- Carries a guide rail on a welded robot track bed, indoors.
- Datum: x = 0 at the bed section's middle, y = 0 over the beam's centre, z = 0 at the rail's underside.
- Beam: 150 wide, its top at z = −45.
- The next bar begins at x = −350. The section ends at x = 2,000.
- Rail: 45 wide, centred on y = 50. M12 screws enter 19 mm, every 105 from x = 57.5 to 1,947.5, and at −57.5, −162.5 and −267.5. It is clocked parallel to a second rail within 0.03 and needs side room for that.
- Cover strip: lies at z = 5, with M6 screws at y = −1, x = −150, 150, 1,000 and 1,850.
- End plate: an M16 screw enters 25 mm at x = 2,000, y = 0, z = −20 and pulls up to 85 kN.
- Worst load: 73 kN down, 132 outside the rail's middle, on about seven screws.
- 120 a year.

Welding bends the bed by more than the 0.03 mm allowed, so the seat can't be finished beforehand. The bar is S235 flat, which welds well to the beam. It is sawn to 2,350 and welded on, then milled and ground together with the whole section.

Milling leaves a rib 82.5 wide and 5 high for the cover strip. Its edge stops 1 mm short of the rail, the room for clocking it. Grooves 3 wide and 0.5 deep at the rib's feet let the grinding wheel's corner run out.

The bar is 45 thick under the seat, so the M12 holes, 31 deep, stay blind and the beam below stays closed. The rail's outer edge hangs 2 mm over the groove, so the rail tips about a line 20.5 from its middle. If the whole roll reaches the rail, each screw pulls 73 × 111.5/20.5/7 = 57 kN: 99 N/mm² of shear over 19 mm of thread. The end's M16 thread carries its 85 kN at 85 N/mm². S235 this thick yields in shear at about 124.

CAD program (build123d, mm):

```python
"""Far left seat bar."""

import math
from build123d import *

SECTION = 4000
BED_Y = 480
BEAM_W = 150
BEAM_H = 200
BEAM_Z = 45
BEAM_Y = BED_Y - BEAM_W / 2
SEAT_BUTT = 350
SEAT_W, SEAT_H, SEAT_STEP = 148, 50, 5  # 2 narrower than the beam
SEAT_RELIEF = (3, 0.5)  # at the foot of each shoulder, for the grinding wheel's corner and the rail's edge
RAIL_FLOAT = 1  # the near rail lies against its shoulder; the far one is clocked parallel to it within 0.03
SEAT_Z = BEAM_Z + BEAM_H + SEAT_H - SEAT_STEP
STOP_SCREW, STOP_SCREW_Z = 16, BEAM_Z + BEAM_H + SEAT_H / 2  # close under each buffer, it ties the end plate to the seat bar's end
RAIL_Y = 355
RAIL_W = 45
RAIL_PITCH = 105
RAIL_L = 4000
RACK, RACK_L, RACK_X, RACK_TIP_Y = 29, 1000, 1250, 490
RACK_BACK_Y = RACK_TIP_Y - RACK
RACK_HOLE_PITCH, RACK_HOLE_IN, RACK_DOWELS = 125, 9, (125, 625)
STRIP_L = 2000
STRIP_SCREW_Y = 406
STRIP_SCREW_XS = (-850, 0, 850)
TRAY_T = 2.5
PITCH = {5: 0.8, 6: 1, 8: 1.25, 10: 1.5, 12: 1.75, 16: 2, 20: 2.5}
EDGE_BREAK = 0.25
UNDER_Z = (Align.CENTER, Align.CENTER, Align.MAX)


def at_z(points, z):
    return [(x, y, z) for x, y in points]


def rail_holes(length):
    count = length // RAIL_PITCH
    return [(k - (count - 1) / 2) * RAIL_PITCH for k in range(count)]


def rack_holes(length):
    return [(k + 0.5) * RACK_HOLE_PITCH for k in range(length // RACK_HOLE_PITCH)]


def seat_span(hand, near):
    """The ends of the left (-1) or right (1) seat bar, from its section's middle; the far bars lie turned round."""
    turn = 1 if near else -1
    return sorted((turn * SEAT_BUTT, turn * hand * SECTION / 2))


def stop_thread(hand, near):
    """The mouth of the stop screw's thread, in the end of a seat bar that is the section's end."""
    return max(seat_span(hand, near), key=abs), 0, STOP_SCREW_Z - SEAT_Z


def seat_holes(hand, near):
    """Rail, rack, dowel and strip holes of a seat bar; a rail's middle lies at each end of the section."""
    (start, end), half, rack_y = seat_span(hand, near), SECTION / 2, BEAM_Y - RACK_BACK_Y - RACK_HOLE_IN
    rail = [(x - math.copysign(half, x), BEAM_Y - RAIL_Y) for x in rail_holes(RAIL_L)]
    rack = [(x - half, rack_y) for x in rack_holes(SECTION) if near]
    dowels = [((RACK_X + x) % RACK_L + first - half, rack_y) for first in range(0, SECTION, RACK_L) for x in RACK_DOWELS if near]
    strip = [(x + side * STRIP_L / 2, BEAM_Y - STRIP_SCREW_Y) for side in (-1, 1) for x in STRIP_SCREW_XS]
    return [sorted(point for point in points if start < point[0] < end) for points in (rail, rack, dowels, strip)]


def seat_rib(near):
    """The rack's and the rail's shoulder, from the middle of the bar."""
    return BEAM_Y - RACK_BACK_Y, BEAM_Y - RAIL_Y - RAIL_W / 2 - (0 if near else RAIL_FLOAT)


def cut_edges(part):
    """The square outside edges of a piece, but for the short ones across a sheet."""
    normals = {}
    for face in part.faces():
        for edge in face.edges():
            normals.setdefault(edge, []).append(face.normal_at(edge @ 0.5))
    square = {edge: pair[0] - pair[1] for edge, pair in normals.items() if len(pair) == 2 and abs(pair[0].dot(pair[1])) < 0.1}
    return [edge for edge, aside in square.items() if edge.length > TRAY_T + 0.1 and not part.solid().is_inside(edge @ 0.5 + 0.1 * aside)]


def blind_depths(d):
    """Depth of thread and of core hole in a blind tapped hole."""
    return 2 * d, 2 * d + 4 * PITCH[d]


def blind_thread(d):
    thread, core = blind_depths(d)
    with BuildPart() as hole:
        Cylinder(d / 2, thread, align=UNDER_Z)
        Cylinder((d - PITCH[d]) / 2, core, align=UNDER_Z)
    return hole.part


hand = -1
near = False

(start, end), (outer, inner) = seat_span(hand, near), seat_rib(near)
rail, rack, dowels, strip = seat_holes(hand, near)
with BuildPart() as bar:
    with Locations((start, 0)):
        Box(end - start, SEAT_W, SEAT_H - SEAT_STEP, align=(Align.MIN, Align.CENTER, Align.MAX))
    with Locations((start, outer)):
        Box(end - start, inner - outer, SEAT_STEP, align=Align.MIN)
    chamfer(ShapeList(cut_edges(bar)).filter_by(Axis.X), EDGE_BREAK)
    with Locations((start, outer - SEAT_RELIEF[0]), (start, inner)):
        Box(end - start, *SEAT_RELIEF, align=(Align.MIN, Align.MIN, Align.MAX), mode=Mode.SUBTRACT)
    for d, points in ((12, rail), (8, rack), (6, at_z(strip, SEAT_STEP))):
        hole = blind_thread(d)
        if points:
            with Locations(*points):
                add(hole, mode=Mode.SUBTRACT)
    if dowels:
        with Locations(*dowels):
            Hole(8 / 2, 14)
            Hole(7.8 / 2, 16)
    mouth, stop_hole = stop_thread(hand, near), blind_thread(STOP_SCREW)
    with Locations(Pos(mouth) * Rot(0, math.copysign(90, mouth[0]), 0)):
        add(stop_hole, mode=Mode.SUBTRACT)

result = bar.part
```
